In an automatic bead-extraction machine, six plate positions stand on one removable carrier. Datum: the deck surface, in the carrier's middle; x right, y rear.

- Positions at x = ±67.5 and y = -100, 0, 100; plate nests rest 88 mm above the deck.
- Four nests take M3 screws at x ±45 from their middles. The one at (-67.5, 0) takes them at y ±38.
- Through that one, 24 magnets of 4 mm rise in a 6 x 4 grid at 18 mm pitch. Their lift plate, 112 x 66 mm, ends its stroke against the underside of the carrier's top; at stall the lift pushes with 380 N.
- At (67.5, 0) a shaker, 112 x 76 mm, stands on the deck and must not be touched. It shakes in a 2 mm orbit, and its platform, 132 x 96 mm, lies 1 mm above the carrier's top.
- Deck: 6 mm dowels at (0, ±140), M4 screws from below at (±114, ±140).
- A handle bar on the front takes M4 at x = ±101, 29 mm up.
- Pressing on tips loads one nest with 240 N.
- Next carrier: 150 mm to the right of the datum.
- Splashes, disinfectant. 60 a year.

Strong magnets pass through this part, so ordinary steel is out, and it gets wet. I choose 304 stainless, 2 mm thick, laser-cut and folded from one blank into a box open below, then powder coated. Sixty a year don't justify a press tool.

The box is 272 x 304 mm. Front and rear walls end in 20 mm feet turned inward, which carry the load. The side walls stop 0.5 mm above the deck, so they can't make it rock.

A folded length varies, so the front dowel gets a 6.2 mm hole and the rear one a slot 6.2 x 8 mm along y. Two round holes 280 mm apart could bind. The hole, the slot and the nut holes are plugged for coating: 0.1 mm of powder on each wall would close 6.2 mm to 6.0 mm, too tight for the dowel.

The magnets pass 6.5 mm holes, 1.25 mm clear all round. The shaker's window is 116 x 80 mm, 2 mm clear on each side at rest and at least 1 mm while it shakes. The platform doesn't pass the window, so the shaker has to be unscrewed and lifted out before the carrier. Two millimetres of sheet is too thin to tap, so nests and feet get holes for clinch nuts, of hardened stainless steel, as ordinary ones don't clinch into 304. How far the top gives under 240 N has to be tested, and also how far it rises under the lift's 380 N: it has 1 mm before it meets the shaker's platform.

CAD program (build123d, mm):

```python
"""Plate carrier."""

import math
from functools import cache
from build123d import *

UP = (0, 0, 1)
DOWN = (0, 0, -1)
RIGHT = (1, 0, 0)
BACK = (0, 1, 0)


def grid(xs, ys, zs):
    """Every point with one of these x, y and z."""
    xs, ys, zs = ([v] if isinstance(v, (int, float)) else v for v in (xs, ys, zs))
    return [(x, y, z) for x in xs for y in ys for z in zs]


def row(count, pitch, middle=0):
    """Evenly spaced places about a middle."""
    return [middle + (k - (count - 1) / 2) * pitch for k in range(count)]


def pair(half, middle=0):
    return middle - half, middle + half


CLEARANCE = {2.5: 2.9, 3: 3.4, 4: 4.5, 5: 5.5, 6: 6.6, 8: 9}
COUNTERBORE = {2.5: 5, 3: 6.5, 4: 8, 5: 10}
CLINCH = {3: (4.2, 6.3, 1.5), 4: (5.4, 7.9, 2), 5: (6.4, 8.7, 2), 6: (8.7, 11, 4)}  # self-clinching nut: hole, body, height
DOWEL = 6
WELL_PITCH = 9
STIFF = 2
SEAM = 0.5
NEST_SCREWS = pair(45)
MAGNET_NEST_SCREWS = pair(38)
NEST_PITCH = (135, 100)
CARRIER_FOOT = 20
CARRIERS = {  # middle, width, length, height, columns and rows of nests
    "plate": dict(x=313.5, w=272, l=304, h=88, columns=2, rows=3),
    "cooled": dict(x=532, w=136, l=304, h=88, columns=1, rows=3),
    "reagent": dict(x=-568, w=152, l=198, h=51, columns=1, rows=2)}
GRIP_BAR_Z = 29
MAGNET_AT = (-NEST_PITCH[0] / 2, 0)
SHAKER_AT = (NEST_PITCH[0] / 2, 0)
MAGNET = (4, 50)
MAGNET_POSTS = row(6, 2 * WELL_PITCH), row(4, 2 * WELL_PITCH)  # each between four wells
MODULE_PAD = (112, 76)
MODULE_GAP = 2


def facing(at, way):
    """The place at a point whose z axis points that way."""
    return Location(Plane(origin=at, z_dir=way))


def across(axis, at):
    """The sketch plane square to an axis: (y, z) across x, (x, z) across y, (x, y) across z."""
    return {"x": Plane.YZ.offset(at), "y": Plane.XZ.offset(-at), "z": Plane.XY.offset(at)}[axis]


def outline(plane, corners):
    """A sketch through corners (u, v), or (u, v, radius) where they are rounded."""
    points, turns = [Vector(*c[:2]) for c in corners], []
    for k, corner in enumerate(corners):
        at, r = points[k], corner[2] if len(corner) > 2 else 0
        back, on = (points[k - 1] - at).normalized(), (points[(k + 1) % len(points)] - at).normalized()
        half = math.radians(back.get_angle(on)) / 2
        reach = r / math.tan(half) if r else 0
        turns.append((at + back * reach, at + (back + on).normalized() * (r / math.sin(half) - r) if r else None, at + on * reach))
    with BuildSketch(plane) as sketch:
        with BuildLine():
            for (start, middle, end), (following, _, _) in zip(turns, turns[1:] + turns[:1]):
                if middle is not None:
                    ThreePointArc(start, middle, end)
                if (following - end).length > 1e-6:
                    Line(end, following)
        make_face()
    return sketch.sketch


def rectangle(us, vs, r=0):
    return [(us[0], vs[0], r), (us[1], vs[0], r), (us[1], vs[1], r), (us[0], vs[1], r)]


def prism(axis, span, corners, mode=Mode.ADD):
    """An outline extruded along an axis over a span."""
    extrude(outline(across(axis, span[0]), corners), amount=span[1] - span[0], dir={"x": RIGHT, "y": BACK, "z": UP}[axis], mode=mode)


def cut(axis, span, corners):
    prism(axis, span, corners, Mode.SUBTRACT)


def bent(axis, span, path, t, r=None):
    """A bent sheet along an axis. The metal lies to the left of the path; a third number at a corner is its own inside radius."""
    points = [Vector(*p[:2]) for p in path]
    ways = [(b - a).normalized() for a, b in zip(points, points[1:])]
    near, far = [], []
    for p, at, before, after in zip(path, points, ways[:1] + ways, ways + ways[-1:]):
        turn, inside = before.cross(after).Z, p[2] if len(p) > 2 else r or t
        other = at + Vector(-before.Y - after.Y, before.X + after.X) * (t / (1 + before.dot(after)))
        radii = (0, 0) if abs(turn) < 1e-9 else (inside + t, inside) if turn > 0 else (inside, inside + t)
        near.append((at.X, at.Y, radii[0]))
        far.append((other.X, other.Y, radii[1]))
    prism(axis, span, near + far[::-1])


def bosses(points, way, d, length, mode=Mode.ADD):
    with Locations(*[facing(p, way) for p in points]):
        Cylinder(d / 2, length, align=(Align.CENTER, Align.CENTER, Align.MIN), mode=mode)


def holes(points, way, d, depth):
    bosses(points, way, d, depth, Mode.SUBTRACT)


def screw_holes(points, way, m, depth, sunk=0):
    """Clearance holes, counterbored if the heads are sunk."""
    holes(points, way, CLEARANCE[m], depth)
    if sunk:
        holes(points, way, COUNTERBORE[m], sunk)


def clinch_holes(points, way, m, depth):
    holes(points, way, CLINCH[m][0], depth)


def slot(us, vs):
    """The corners of a slot with round ends."""
    return rectangle(us, vs, min(us[1] - us[0], vs[1] - vs[0]) / 2)


def about(centre, xs, ys, z):
    """A pattern of points about a centre in plan."""
    return [(centre[0] + x, centre[1] + y, z) for x, y, z in grid(xs, ys, z)]


def foot_screws(w, l, z):
    return grid(pair(w / 2 - 22), pair(l / 2 - CARRIER_FOOT + 8), z)


def foot_dowels(l, z):
    return grid(0, pair(l / 2 - CARRIER_FOOT + 8), z)


def shell(w, l, h):
    """A box folded from one blank, open below, with feet turned in at front and back; a hole and a slot in them find two dowels in the deck."""
    x, y = w / 2, l / 2
    bent("x", pair(x - 2 * STIFF), [(y - CARRIER_FOOT, 0), (y, 0), (y, h), (-y, h), (-y, 0), (CARRIER_FOOT - y, 0)], STIFF)
    bent("y", pair(y - 2 * STIFF), [(x, SEAM), (x, h), (-x, h), (-x, SEAM)], STIFF)
    clinch_holes(foot_screws(w, l, 0), UP, 4, STIFF)
    front, rear = foot_dowels(l, 0)
    holes([front], UP, DOWEL + 0.2, STIFF)
    cut("z", (0, STIFF), slot(pair(DOWEL / 2 + 0.1), pair(DOWEL / 2 + 1, rear[1])))


def nests(kind):
    c = CARRIERS[kind]
    return [(x, y) for y in row(c["rows"], NEST_PITCH[1]) for x in row(c["columns"], NEST_PITCH[0])]


def grip_bar_screws(kind, y):
    return grid(pair(CARRIERS[kind]["w"] / 2 - 35), y, GRIP_BAR_Z)


MODULE_NESTS = (("plate", SHAKER_AT), ("cooled", (0, 0)))  # the shaker's own platform, and the nest on the cooler


def nest_screws(kind, at, z):
    return about(at, 0, MAGNET_NEST_SCREWS, z) if (kind, at) == ("plate", MAGNET_AT) else about(at, NEST_SCREWS, 0, z)


def carrier_nuts(kind, z):
    return [p for at in nests(kind) if (kind, at) not in MODULE_NESTS for p in nest_screws(kind, at, z)]


def carrier(kind):
    """Of stainless steel, which the magnets leave alone."""
    c = CARRIERS[kind]
    shell(c["w"], c["l"], c["h"])
    clinch_holes(carrier_nuts(kind, c["h"]), DOWN, 3, STIFF)
    screw_holes(grip_bar_screws(kind, -c["l"] / 2), BACK, 4, STIFF)
    return c["h"] - STIFF, c["h"]


def module_window(at, zs):
    cut("z", zs, rectangle(*(pair(size / 2 + MODULE_GAP, middle) for size, middle in zip(MODULE_PAD, at)), 3))


@cache
def make_plate_carrier():
    with BuildPart() as part:
        top = carrier("plate")
        holes(about(MAGNET_AT, *MAGNET_POSTS, top[0]), UP, MAGNET[0] + 2.5, STIFF)
        module_window(SHAKER_AT, top)
    return part.part


result = make_plate_carrier()
```
